- Clamps the propeller of an anticlockwise rotor, and is taken off by owners in the field.
- The M5 right-hand stud stands 7.5 mm above a washer of 15 mm diameter with a 5.2 mm bore.
- It spins with the rotor at up to 13,300 rpm, so it must run true.
- Full power puts 0.16 N m through the clamped joint.
- Owners carry hex keys in the field, but no spanners.
- Outdoors; 3,000 a year.

At 13,300 rpm a round body is the easy way to stay balanced, so the nut is turned from 6061 bar and has no flats. It is 11 mm across at the washer and 17 mm high, with a 4 mm straight barrel that runs into a curved nose.

The thread is 8.5 mm deep, 1 mm more than the stud needs, so the nut seats on the washer before the stud bottoms.

For tightening, a 2.5 mm hole runs right through the nose at 13.5 mm height and takes a rod or a 2 mm hex key. The nose is still nearly 8 mm wide there, which leaves 2.7 mm on each side of the hole. The tapping drill's point ends about 0.9 mm below it. Being drilled right through on the centre line, the hole does not upset the balance.

CAD program (build123d, mm):

```python
"""Cone nut."""

from build123d import *

PITCH = {2: 0.4, 2.5: 0.45, 3: 0.5, 5: 0.8}
BELOW = (Align.CENTER, Align.CENTER, Align.MAX)
STUD_D = 5
NUT_D, NUT_H, NUT_BARREL, NUT_TIP_D, NUT_THREAD, NUT_HOLE, NUT_HOLE_Z = 11, 17, 4, 3, 8.5, 2.5, 13.5


def facing(at, direction, x_dir=None):
    """A place whose z axis points along direction."""
    return Plane(origin=at, x_dir=x_dir, z_dir=direction).location


def drilled(d, depth):
    """A blind hole down from z = 0, with the drill's point."""
    with BuildPart() as hole:
        with BuildSketch(Plane.XZ):
            Polygon((0, 0), (0, -depth - 0.3 * d), (d / 2, -depth), (d / 2, 0), align=None)
        revolve(axis=Axis.Z)
    return hole.part


def tap_drill(d, depth):
    """Diameter and depth of the core hole for a thread of this depth."""
    return d - PITCH[d], depth + 2 * PITCH[d]


def tapped(d, depth):
    """A blind metric thread down from z = 0."""
    with BuildPart() as hole:
        Cylinder(d / 2, depth, align=BELOW)
        add(drilled(*tap_drill(d, depth)))
    return hole.part


def cone_profile():
    with BuildSketch() as half:
        with BuildLine():
            side = Polyline((0, NUT_H), (0, 0), (NUT_D / 2, 0), (NUT_D / 2, NUT_BARREL))
            ogive = TangentArc((NUT_D / 2, NUT_BARREL), (NUT_TIP_D / 2 + 1, NUT_H), tangent=(0, 1))
            Line(ogive @ 1, side @ 0)
        make_face()
        fillet(half.vertices().group_by(Axis.Y)[-1].sort_by(Axis.X)[-1], NUT_TIP_D / 2)
    return half.sketch


with BuildPart() as nut:
    revolve(Plane.XZ * cone_profile(), Axis.Z)
    with Locations(Rot(180, 0, 0)):
        add(tapped(STUD_D, NUT_THREAD), mode=Mode.SUBTRACT)
    with Locations(facing((0, 0, NUT_HOLE_Z), (1, 0, 0))):
        Hole(NUT_HOLE / 2)  # for a tommy bar

result = nut.part
```
